- Carries a glued-on rubber tyre and links it to a servo. Three per robot, 15 a year.
- Datum: the tyre's mid-plane on the wheel axis, z toward the servo.
- Tyre: bore 44 mm, width 30 mm, with a recess 47 mm across and 2.5 mm deep round the bore on its outer side.
- A 25 x 37 x 7 mm ball bearing lies from z = 7.5 to 14.5. Its outer ring belongs to the hub, and its inner ring sits on a fixed boss with a 20.6 mm bore.
- The servo's horn face is at z = 17.25, reached through that bore. It has a 6 mm spigot 1.2 mm high, and four M3 threads 4.6 mm deep on a 14 mm circle.
- The wheel must come off from its outer side.
- Loads: 20 N radial and 12 N sideways at the tread, 2.7 N m if the servo stalls.

Torque and weight take separate paths. The rim sits directly on the bearing, and a central stub drives the wheel and holds it endways.

At 15 a year I print the hub in PA12 powder and turn the bearing seat afterwards to 36.92 mm, a press fit of 0.08 on the 37 mm ring. A shoulder 34 mm inside stops the ring at z = 7.5.

The stub is 19.6 mm across, 0.5 mm clear inside the boss. Four 3.2 mm holes run through its 21 mm length, so M3 x 25 screws put in from the outer side reach 4 mm into the horn. The 6.1 mm centre bore fits the horn's spigot. At stall the stub's shear is 2,700 / 1,300 = 2 MPa.

A web 2.5 mm thick joins stub and rim. A 38 mm recess outside it hides the screw heads. The rim is 44 mm across and 28 wide, with a 47 mm lip on the outer side that the tyre is pushed up to.

The part in CadQuery (millimetres):

```python
"""Wheel hub. About z, from the middle of the tyre; the servo's horn lies toward +z."""

from math import cos, radians, sin
import cadquery as cq

M3_FREE = 3.2
LEAD_IN = 0.3
TIGHT_IN_NYLON = 0.08
SERVO_H = 32
HORN_SPAN = 37.3
HORN_R = 7
PILOT_BORE = 6.1
HORN_FACE = HORN_SPAN / 2
WHEEL_Y = -9.5
RIM_D, RIM_W, RIM_FLANGE, RIM_LIP, RIM_BORE = 44, 28, 47, 1.5, 38
WHEEL_BEARING = (25, 28.8, 29.2, 37, 7)                                # 6805
HUB_SEAT = WHEEL_BEARING[3] - TIGHT_IN_NYLON
BEARING_Y = -2
STUB_D = 19.6
STUB_L = 21
WEB_T = 2.5
CARRIER_WEB = (8, 20)
POCKET_FLOOR = 2.4
WHEEL_SERVO_Y = CARRIER_WEB[0] + POCKET_FLOOR + SERVO_H / 2
WHEEL_HORN_Y, HUB_SHOULDER = WHEEL_SERVO_Y - HORN_FACE, BEARING_Y - WHEEL_Y


def polar(r, angle, across=0):
    """The point r out along a heading, and across to its left."""
    c, s = cos(radians(angle)), sin(radians(angle))
    return r * c - across * s, r * s + across * c


HORN_HOLES = [polar(HORN_R, a) for a in (0, 90, 180, 270)]

half, horn, seat = RIM_W / 2, WHEEL_HORN_Y - WHEEL_Y, HUB_SHOULDER
face, outer, shoulder = horn - STUB_L, HUB_SEAT / 2, WHEEL_BEARING[3] / 2 - 1.5
hub = (
    cq.Workplane("XZ")
    .polyline([
        (PILOT_BORE / 2, face), (RIM_BORE / 2, face), (RIM_BORE / 2, -half), (RIM_FLANGE / 2, -half), (RIM_FLANGE / 2, RIM_LIP - half),
        (RIM_D / 2, RIM_LIP - half), (RIM_D / 2, half - 0.5), (RIM_D / 2 - 0.5, half), (outer + 0.5, half), (outer, half - 0.5), (outer, seat),
        (shoulder, seat), (shoulder, face + WEB_T), (STUB_D / 2, face + WEB_T), (STUB_D / 2, horn - LEAD_IN), (STUB_D / 2 - LEAD_IN, horn),
        (PILOT_BORE / 2 + LEAD_IN, horn), (PILOT_BORE / 2, horn - LEAD_IN),
    ])
    .close()
    .revolve(360, (0, 0, 0), (0, 1, 0))
)
horn_screws = cq.Workplane("XY").pushPoints(HORN_HOLES).circle(M3_FREE / 2).extrude(RIM_W, both=True)

result = hub.cut(horn_screws)
```
